- Two of these close round each end of a robot's upper arm tube. They hide the joint's screws and leave nothing for a hand or sleeve to catch on.
- Datum: the tube's axis, and the face of the neighbouring housing at z = 0. That housing is about 124 mm across there.
- Tube: a flange 114 mm across up to z 14, then 100 mm.
- Twelve countersunk screws lie in the flange's rim at z 6.8, below its surface.
- Threads M2.5 in the rim at z 3.5, on opposite sides, 6 mm either side of the plane where the two halves meet.
- It must come off without dismantling the arm.
- Load: knocks only. Coolant mist, up to 60 °C, white.
- 1,600 a year.

At 1,600 a year, one mould for a part used four times per arm is justified, and PC-ABS takes knocks and comes white from the tool.

Outside, the section runs from radius 61.5 mm at the housing, through 60, to 55 mm at z 21, so the step from housing to tube becomes a curve. A 2 mm lip then turns in to 0.3 mm from the tube.

The inside clears the flange by 0.2 mm at the foot and 0.05 mm higher up. That taper of 0.6° lets the core draw out at the foot. The faces where the halves meet have the same draft, and stand 0.15 mm back, so the halves never touch before they sit on the tube.

Each half has one M2.5 screw at either end of its arc, with the head in a counterbore. The head is 2.5 mm high, and on a seat 58.5 mm from the tube's axis it would stand up to 0.5 mm proud of the curve, where a sleeve can catch. So the seat lies 0.6 mm deeper, at 57.9 mm (`COLLAR_SEAT`); that sinks the whole head and leaves about 1 mm of wall under it. Side pins in the mould form those holes. The half comes straight off sideways.

CAD program (CadQuery, mm):

```python
"""Collar half."""

import math
import cadquery as cq

CLEAR = {2: 2.4, 2.5: 2.9, 3: 3.4, 4: 4.5, 5: 5.5, 6: 6.6, 8: 9}  # ISO 273
HEAD = {2: 3.8, 2.5: 4.5, 3: 5.5, 4: 7, 6: 10}  # ISO 4762
TUBE_D = 100
TUBE_FLANGE_D = 114
TUBE_FLANGE = 14
COLLAR = [(61.5, 0), (60, 11), (55, 21)]
COLLAR_WALL, COLLAR_SPLIT, COLLAR_SCREW_Y, COLLAR_SCREW_Z, COLLAR_SEAT = 2, 0.15, 6, 3.5, 57.9


def polar(r, angle):
    return r * math.cos(math.radians(angle)), r * math.sin(math.radians(angle))


def collar_section():
    foot, belly, top = COLLAR
    seat, hole = TUBE_FLANGE_D / 2, TUBE_D / 2 + 0.3
    return (
        cq.Workplane("XZ")
        .moveTo(*foot)
        .threePointArc((60.9, 5.5), belly)
        .threePointArc((58.2188, 16.3594), top)
        .lineTo(hole, top[1])
        .lineTo(hole + 0.1, top[1] - COLLAR_WALL)
        .lineTo(top[0] - 0.7, top[1] - COLLAR_WALL)
        .threePointArc((56, 16.8), (seat + 0.05, TUBE_FLANGE + 0.3))
        .lineTo(seat + 0.2, 0)
        .close()
    )


def collar_split():
    """The drafted face on which two halves meet."""
    return cq.Plane(origin=(0, COLLAR_SPLIT, 0), xDir=(1, 0, 0), normal=(0, *polar(1, -0.6)))


collar = collar_section().revolve(180, (0, 0, 0), (0, 1, 0))
collar = collar.cut(cq.Workplane(collar_split()).rect(200, 200).extrude(-10))

for side in (1, -1):
    seat = cq.Workplane("YZ", origin=(side * COLLAR_SEAT, COLLAR_SCREW_Y, COLLAR_SCREW_Z))
    collar = collar.cut(seat.circle(CLEAR[2.5] / 2).extrude(-side * 2))
    collar = collar.cut(seat.circle((HEAD[2.5] + 0.3) / 2).extrude(side * 4))

result = collar
```
